One shaft carries a motor's rotor and, overhung, a pump impeller at 1,750 rpm. Positions are from the motor's mounting face, positive toward the pump. Impeller: bore 22.2 mm, from 73 to 109, with a 4.76 mm square key and a 3/8-16 end screw. Sleeve: bore 25.4 mm, from 16 to 73. Drive bearing: 30 mm bore, from -30 to -14, held by a circlip. Earthing brush: 36 mm track at -35. Rotor core: 36 mm bore, from -168 to -66, shrunk on. Rear bearing: 17 mm bore, from -241 to -229. Fan: 15 mm bore with a flat 6 mm from the axis, from -269 to -256, held by a circlip. Loads: 24 N m peak, 120 N sideways at 100, and 790 N toward the motor. Yearly: 2,000.

Every seat must run true with the others, so the shaft is turned from C45 bar and its seats but the fan's are ground between the same two centres. Narrow reliefs at the shoulders let the wheel run out.

Diameters rise from both ends to a 39 mm collar, against which the rotor core seats; each piece slides on from its own end. The rotor's seat is 0.06 mm over its bore for the shrink fit.

Stress is low. At the 24.8 mm relief beside the sleeve's shoulder the side load gives 120 × 84/1,497 = 7 MPa. At the 21.6 mm relief behind the impeller, 24 N m gives 12 MPa in torsion before the keyway's effect. The side load bends the impeller end about 0.02 mm.

The keyway is open at the pump end, so the key slides in, and the end is tapped 22 mm deep. Step and end stop 1 mm short, so the screw clamps sleeve and impeller.

CAD program (build123d, mm):

```python
"""Shaft."""

import math
from build123d import *

BREAK = 0.6  # chamfer of machined edges
POINT, CARBIDE = 118, 140  # points of a twist drill and of a carbide one
FIT = 0.04  # mean play of the slip fits on the shaft and in the motor, off the inner part
PRESS = 0.04  # interference of press fits
UNC_D = 9.525
UNC_DRILL = 8
NOSE_X = 4
FACE_X = -105
SHAFT_END_X, STEP_X, SHOULDER_X = FACE_X + 108, FACE_X + 72, FACE_X + 16
SHAFT_END_D, SLEEVE_SEAT_D, SHOULDER_D, SHAFT_TAP = 22.225, 25.4, 29.4, (UNC_D, 22, UNC_DRILL, 27)
KEY_W, KEY_L, KEY_FLOOR = 4.76, 41.3, 8.5
KEY_X = NOSE_X - 0.2 - KEY_L
BEARING_X, DRIVE_BEARING = -135, (30, 40.2, 9.5, 62, 16)  # 6206: bore, inner ring, ball, outside, width
REAR_BEARING_X, REAR_BEARING = -346, (17, 24.4, 6.7, 40, 12)  # 6203
BEARING_FRONT_X, REAR_SHOULDER_X = BEARING_X + DRIVE_BEARING[4], REAR_BEARING_X + REAR_BEARING[4]
SEAT_OVER = 0.01
CORE_X = -273
CORE_L = 102
ROTOR_SEAT_D, RELIEF, CENTRE_D = 36, (2, 0.3), (11, 5)  # grinding reliefs: width, depth; 60 degree centres at the pump and fan ends
FAN_X = -361
FAN_HUB_L = 13
FAN_SEAT_D = 15
FAN_FLAT = 6
DRIVE_CLIP = (28.6, 1.5, 3.5, 5, 4, 4.2, 2)  # DIN 471: groove, thickness, back, lug height, lug width, gap, plier hole
FAN_CLIP = (14.3, 1, 2.2, 3.6, 3.4, 3.3, 1.7)


def polar(r, angle):
    return r * math.cos(math.radians(angle)), r * math.sin(math.radians(angle))


def tan(angle):
    return math.tan(math.radians(angle))


def axial(x, r=0, angle=0, way=1):
    """A place at station x whose z points along the shaft."""
    return Plane((x, *polar(r, angle)), x_dir=(0, *polar(1, angle + 90)), z_dir=(way, 0, 0)).location


def outline(corners, plane=Plane.XY):
    """A sketch through corners (u, v) or (u, v, radius)."""
    with BuildSketch(plane) as sketch:
        Polygon(*[corner[:2] for corner in corners], align=None)
        for u, v, *radius in corners:
            if radius:
                fillet(sketch.vertices().sort_by_distance((u, v, 0))[0], radius[0])
    return sketch.sketch


def half_section(origin, corners):
    """The half section of a round piece from corners (station, radius), with the piece's origin at that station."""
    return outline([(x - origin, *rest) for x, *rest in corners])


def ring(bore, outside, length, start=0):
    """The half section of a plain ring."""
    return outline([(start, bore / 2), (start + length, bore / 2), (start + length, outside / 2), (start, outside / 2)])


def tapped(d, deep, drill, drill_deep, point=POINT):
    """The room of a blind tapped hole, down from z = 0, with the drill's point."""
    with BuildPart() as hole:
        revolve(outline([(0, 0), (d / 2, 0), (d / 2, -deep), (drill / 2, -deep), (drill / 2, -drill_deep), (0, -drill_deep - drill / 2 / tan(point / 2))], Plane.XZ))
    return hole.part


TAIL_X, COLLAR_X = FAN_X - FAN_HUB_L - 4, CORE_X + CORE_L
SHAFT_SEATS = [((SHAFT_END_D - FIT) / 2, STEP_X, SHAFT_END_X), ((SLEEVE_SEAT_D - FIT) / 2, SHOULDER_X, STEP_X), ((DRIVE_BEARING[0] + SEAT_OVER) / 2, BEARING_X, BEARING_FRONT_X + 6),
               ((ROTOR_SEAT_D + 1.5 * PRESS) / 2, COLLAR_X, CORE_X - 3), ((REAR_BEARING[0] + SEAT_OVER) / 2, REAR_SHOULDER_X, REAR_BEARING_X - 1.5)]
SHAFT_GROOVES = [*[(round(2 * (r - RELIEF[1]), 1), shoulder, math.copysign(RELIEF[0], end - shoulder)) for r, shoulder, end in SHAFT_SEATS],
                 (DRIVE_CLIP[0], BEARING_FRONT_X, DRIVE_CLIP[1] + 0.1), (FAN_CLIP[0], FAN_X - FAN_HUB_L, -FAN_CLIP[1] - 0.1)]


def shaft_halves():
    """Corners from the pump end and from the fan end to the rotor's collar."""
    end, sleeve, seat, core, rear = (r for r, *_ in SHAFT_SEATS)
    body, collar, neck, fan = ROTOR_SEAT_D / 2, ROTOR_SEAT_D / 2 + 1.5, REAR_BEARING[0] / 2 - 0.1, FAN_SEAT_D / 2
    pump_half = [(SHAFT_END_X, end - 0.8), (SHAFT_END_X - 0.8, end), (STEP_X, end), (STEP_X, sleeve - BREAK), (STEP_X - 1.5, sleeve), (SHOULDER_X, sleeve),
                 (SHOULDER_X, SHOULDER_D / 2), (BEARING_FRONT_X + 6, SHOULDER_D / 2), (BEARING_FRONT_X + 5, seat), (BEARING_X, seat), (BEARING_X, body),
                 (COLLAR_X + 8, body), (COLLAR_X + 5, collar)]
    fan_half = [(TAIL_X, fan - 0.8), (TAIL_X + 0.8, fan), (FAN_X, fan), (FAN_X, neck), (REAR_BEARING_X - 1.5, neck), (REAR_BEARING_X - 0.5, rear), (REAR_SHOULDER_X, rear),
                (REAR_SHOULDER_X, 11.5), (CORE_X - 35, 11.5), (CORE_X - 20, body - 0.5), (CORE_X - 3, body - 0.5), (CORE_X, core), (COLLAR_X, core), (COLLAR_X, collar)]
    return pump_half, fan_half


pump_half, fan_half = shaft_halves()
with BuildPart() as shaft:
    centres = [[(x - way * d / 2 / tan(30), 0), (x, d / 2)] for x, way, d in zip((SHAFT_END_X, TAIL_X), (1, -1), CENTRE_D)]
    revolve(half_section(FACE_X, centres[0] + pump_half + (centres[1] + fan_half)[::-1]), Axis.X)
    for d, flank, wide in SHAFT_GROOVES:
        revolve(ring(d, 2 * d, wide, flank - FACE_X), Axis.X, mode=Mode.SUBTRACT)
    with BuildSketch(Plane.XY.offset(KEY_FLOOR)):
        with Locations((SHAFT_END_X - FACE_X, 0)):
            SlotCenterToCenter(2 * (SHAFT_END_X - KEY_X), KEY_W)
    extrude(amount=10, mode=Mode.SUBTRACT)
    with Locations((FAN_X - FACE_X, 0, FAN_FLAT)):
        Box(FAN_X - TAIL_X, FAN_SEAT_D, 5, align=(Align.MAX, Align.CENTER, Align.MIN), mode=Mode.SUBTRACT)
    with Locations(axial(SHAFT_END_X - FACE_X)):
        add(tapped(*SHAFT_TAP, CARBIDE), mode=Mode.SUBTRACT)

result = shaft.part
```
